- Shields the folds of a bellows inside a vacuum chamber and rises 45 mm with its shaft. Datum: the shoulder on the shaft's head; sizes run down from it.
- Shaft: head 40 mm across, with a 30 mm boss above the shoulder.
- Bellows: 44 mm outside from 12 mm down, and no wider than the shaft's head above that; raised, its folds reach 97 mm down, or 98 mm at the highest setting.
- Chamber: opening 50 mm. Lowered, the sealing face is 99 mm down, or 98.5 mm at the lowest setting.
- Cap: 49 mm outside, bored 45.5 mm, mouth 9 mm down. It clamps this piece from 2 mm above the shoulder. Three M5 holes on a 38 mm circle open in its clamping face and must not trap air.
- Push through the clamped place: up to 3,120 N.
- 300 a year; light.

The length has almost no freedom: the folds need 98 mm of cover, and at 98.5 mm the lowered sleeve would touch the flange. It ends at 98 mm.

Across, a 49 mm outside leaves 0.5 mm to the opening, and a 46 mm bore leaves 1 mm round the bellows. The wall is then 1.5 mm, which suits 6061, turned and black anodised. Outside, bore and pilot are cut in one chucking, so the thin wall runs true to the shaft.

At the top the sleeve steps in to 45 mm and enters the cap, with a seam of 0.2 mm showing. A lip 2 mm thick, bored 30 mm, sits on the shoulder and is clamped by the cap. Only a land 39 mm across touches, about 440 mm² once the cap's holes are taken off, so 3,120 N gives 7.1 MPa. Round the land the face is 0.5 mm lower, and the cap's M5 holes vent into that gap.

The part in CadQuery (millimetres):

```python
"""Sleeve. z = 0 is its open lower end and z points up; the shoulder on the shaft's head is at z = 98."""

import cadquery as cq

LEAD = 0.5
EDGE = 0.3
BODY_LEN = 91
ROD_PROUD = 8
SHIM = (13, 19, 0.5)  # DIN 988; none to three of them set the height from -0.5 to +1
STUD_AT = BODY_LEN + ROD_PROUD + SHIM[2]
STUD_COLLAR = 3
STUD_NECK = (12, STUD_COLLAR, 4.5)
BUTTON_T = 4
BUTTON_TOP = STUD_COLLAR + STUD_NECK[2] + BUTTON_T
SHAFT_AT = STUD_AT + BUTTON_TOP
ADAPTER_LEN = 63
NECK_AT = BODY_LEN + ADAPTER_LEN
NECK_LEN = 42.5
NECK_FLANGE_T = 12.5
NECK_FACE = NECK_LEN + NECK_FLANGE_T
FLANGE_AT = NECK_AT + NECK_FACE
SEAL_FACE = 21
FLANGE_LEN = 62  # so long that the raised sleeve still covers every fold
BELLOWS_AT = FLANGE_AT + FLANGE_LEN
BELLOWS_LEN = 51
HEAD_AT, HEAD_T = BELLOWS_AT + BELLOWS_LEN - SHAFT_AT, 7
BOSS_D = 30
SLEEVE_D = 49
SLEEVE_LEN = 89
SKIRT_GAP = 1
CAP_SEAM = 0.2
SLEEVE_AT = FLANGE_AT + SEAL_FACE + SKIRT_GAP
SLEEVE_BORE, SLEEVE_NECK_D, SLEEVE_NECK_BORE, SLEEVE_LIP = 46, 45, 42, 2
SLEEVE_LAND_D, SLEEVE_LAND_H = 39, 0.5  # the cap clamps this land, and its tapped holes vent round it
SLEEVE_TOP = SHAFT_AT + HEAD_AT + HEAD_T + SLEEVE_LIP - SLEEVE_AT
SLEEVE_OUTSIDE = [(SLEEVE_D, 0, EDGE), (SLEEVE_D, SLEEVE_LEN - CAP_SEAM, EDGE), (SLEEVE_NECK_D, SLEEVE_LEN - CAP_SEAM),
                  (SLEEVE_NECK_D, SLEEVE_TOP - SLEEVE_LAND_H, EDGE), (SLEEVE_LAND_D, SLEEVE_TOP - SLEEVE_LAND_H), (SLEEVE_LAND_D, SLEEVE_TOP)]
SLEEVE_INSIDE = [(SLEEVE_BORE, 0, LEAD), (SLEEVE_BORE, SLEEVE_LEN - SLEEVE_LIP), (SLEEVE_NECK_BORE, SLEEVE_LEN - SLEEVE_LIP, LEAD),
                 (SLEEVE_NECK_BORE, SLEEVE_TOP - SLEEVE_LIP), (BOSS_D, SLEEVE_TOP - SLEEVE_LIP, LEAD), (BOSS_D, SLEEVE_TOP)]


def half_section(outside, inside):
    """The half section of a turned piece between its two contours."""
    corners = outside + inside[::-1]
    points = [(d / 2, z) for d, z, *_ in corners]
    section = cq.Sketch().polygon(points + points[:1])
    for d, z, *size in corners:
        if size:
            corner = cq.selectors.NearestToPointSelector((d / 2, z, 0))
            section = section.reset().vertices(corner).chamfer(size[0])
    return section.reset()


result = (
    cq.Workplane("XZ")
    .placeSketch(half_section(SLEEVE_OUTSIDE, SLEEVE_INSIDE))
    .revolve(360, (0, 0, 0), (0, 1, 0))
)
```
